- Outer side wall of an arched frame that hangs under a robot's wrist and carries a wheel gripper at each end. 300 a year.
- Datum: middle of the frame's top face; x along the frame, z up.
- A folded steel top, 4 mm thick, lies on the wall. It is flat for 188 mm, then falls at 14° for 153 mm each way; inside bend radius 8 mm.
- End plates, 9 mm thick and 115 mm deep, stand square to the arms, flush with their ends, and butt on the wall's inner face.
- One of the two walls takes an M50 cable gland, 60 mm across flats, at x 0, z −58.
- A driver must reach screws on an inner wall 73.5 mm behind: at x −13, z −42 and −74; and on one arm, 68 mm from its end, 42 and 74 mm below its top.
- Load: 690 N m of bending at the middle, shared by four walls of equal depth.
- Coolant and chips.

The wall must follow the top's bent line, close the end plates' edges and still let a gland and a screwdriver through. It is laser-cut from 4 mm S355, its edges are broken on the mill, and it is coated with the welded frame.

It is 115 mm deep throughout, like the end plates, and its upper corners are rounded to 8 mm to sit in the top's bends. Three holes of 53 mm do all the rest. The middle one clears the M50 thread by 3 mm and leaves the gland's 60 mm flats a seat. The screws behind it lie up to 20.6 mm off its centre, inside its 26.5 mm radius. An equal hole in each arm keeps the piece symmetrical, so the same wall fits either side.

A quarter of 690 N m is 172 N m. At the middle hole the section modulus is about 7,500 mm³, which gives 23 MPa, even without help from the top.

The model, in CadQuery:

```python
"""Frame side, lying flat: x is the brief's x, y is the brief's z, and the thickness runs along z."""

import math
import cadquery as cq


def sin(angle):
    return math.sin(math.radians(angle))


def cos(angle):
    return math.cos(math.radians(angle))


def tan(angle):
    return math.tan(math.radians(angle))


SLOPE = 14
FRAME_MIDDLE = 188
FRAME_ARM = 153
FRAME_DEPTH = 119
SKIN = 4
SKIN_RADIUS = 8
FRAME_HOLE, FRAME_HOLE_IN, FRAME_HOLE_DOWN = 53, 68, 58


def on_arm(side, inward, down):
    """A point of the frame's side view, measured from an end and down from the sloping top."""
    along = FRAME_ARM - inward
    return side * (FRAME_MIDDLE / 2 + along * cos(SLOPE) - down * sin(SLOPE)), -along * sin(SLOPE) - down * cos(SLOPE)


def arch(down):
    """The frame's bent line at a depth under its top, from left to right."""
    knee = FRAME_MIDDLE / 2 - down * tan(SLOPE / 2)
    return [on_arm(-1, 0, down), (-knee, -down), (knee, -down), on_arm(1, 0, down)]


SIDE_HOLES = [on_arm(-1, FRAME_HOLE_IN, FRAME_HOLE_DOWN), (0, -FRAME_HOLE_DOWN), on_arm(1, FRAME_HOLE_IN, FRAME_HOLE_DOWN)]


side = (
    cq.Workplane("XY")
    .polyline(arch(SKIN) + arch(FRAME_DEPTH)[::-1])
    .close()
    .extrude(SKIN)
    # the two upper knees
    .edges("|Z")
    .edges(">Y")
    .fillet(SKIN_RADIUS)
    .faces(">Z")
    .workplane(origin=(0, 0, SKIN))
    .pushPoints(SIDE_HOLES)
    .hole(FRAME_HOLE)
)

result = side
```
